People will carry a measuring instrument by this part. It bridges the tops of two cast uprights, whose inner faces are 82 mm apart, give or take a little. Those uprights hold precision bearings lower down, so it must never push them apart or pull them together. A shim of 0.4 to 0.6 mm, picked to suit, goes in at each end.

Two M5 x 20 screws come in from outside through each upright, 6.5 mm either side of the middle, level with each other. Each has 8 mm of wall to pass before the shim. Taking the screws' height as zero, a telescope swings underneath and reaches up to -55 mm. The top may not rise above +20 mm.

The whole outfit weighs 25.5 kg, and people snatch: allow three times that, 750 N. Bare hands, damp workshops. We need 500 a year.

Length comes first: 81 mm, which leaves 0.5 mm at each end for a shim near the middle of its range. The shims take up the real gap, so tightening the screws does not bend the uprights.

It is a solid bar of A356, investment cast and painted, with its ends machined and tapped. The section grows from 26 × 18 mm at the ends to 30 × 19 in the middle, with 7 mm corners to suit a bare hand. The middle also rises 2 mm. Its underside there is 7 mm below the screws, so the fingers have 48 mm above the telescope.

With 750 N at mid-span, the moment is 750 × 81 / 4 = 15.2 N m. Over about 1,530 mm³ that is 10 MPa.

The M5 threads are 14 mm deep. A 20 mm screw, less 8 of wall and 0.5 of shim, engages 11.5 mm, more than twice its diameter, as soft cast aluminium wants.

The model, in CadQuery:

```python
"""Handle."""

import cadquery as cq

PITCH = {2: 0.4, 2.5: 0.45, 3: 0.5, 4: 0.7, 5: 0.8, 6: 1, 8: 1.25, 12: 1.75}
GAP = 41
HANDLE_SCREW_Y = 6.5
HANDLE_END = (26, 18, 0.5)
HANDLE_CORNER = 7
HANDLE_SHIM = 0.5  # picked from 0.4 to 0.6 to fill the measured gap, so that the handle doesn't spring the uprights
HANDLE_HALF, HANDLE_SCREWS = GAP - HANDLE_SHIM, [(-HANDLE_SCREW_Y, 0), (HANDLE_SCREW_Y, 0)]


def at_x(x, way=1):
    """A face that looks along x; its y is the piece's z."""
    return cq.Plane((x, 0, 0), (0, way, 0), (way, 0, 0))


def rounded_rectangle(plane, width, height, radius, at=(0, 0)):
    wire = cq.Workplane(plane).center(*at).rect(width, height).val()
    return wire.fillet2D(radius, wire.Vertices())


def drill(body, face, points, d, depth):
    return body.copyWorkplane(cq.Workplane(face)).pushPoints(points).hole(d, depth)


def tap(body, face, points, d, depth):
    """Blind threads, with the core hole three pitches deeper."""
    body = drill(body, face, points, d, depth)
    return drill(body, face, points, d - PITCH[d], depth + 3 * PITCH[d])


def handle_section(face, depth, height, rise):
    return rounded_rectangle(face, depth, height, HANDLE_CORNER, (0, rise))


def handle_form():
    rows = [(-HANDLE_HALF, *HANDLE_END), (-GAP / 2, 29, 19, 2), (0, 30, 19, 2.5), (GAP / 2, 29, 19, 2), (HANDLE_HALF, *HANDLE_END)]  # x, depth, height, rise
    return cq.Workplane(obj=cq.Solid.makeLoft([handle_section(at_x(x), *sizes) for x, *sizes in rows]))


handle = handle_form()
for way in (1, -1):
    handle = tap(handle, at_x(way * HANDLE_HALF, way), HANDLE_SCREWS, 5, 14)

result = handle
```
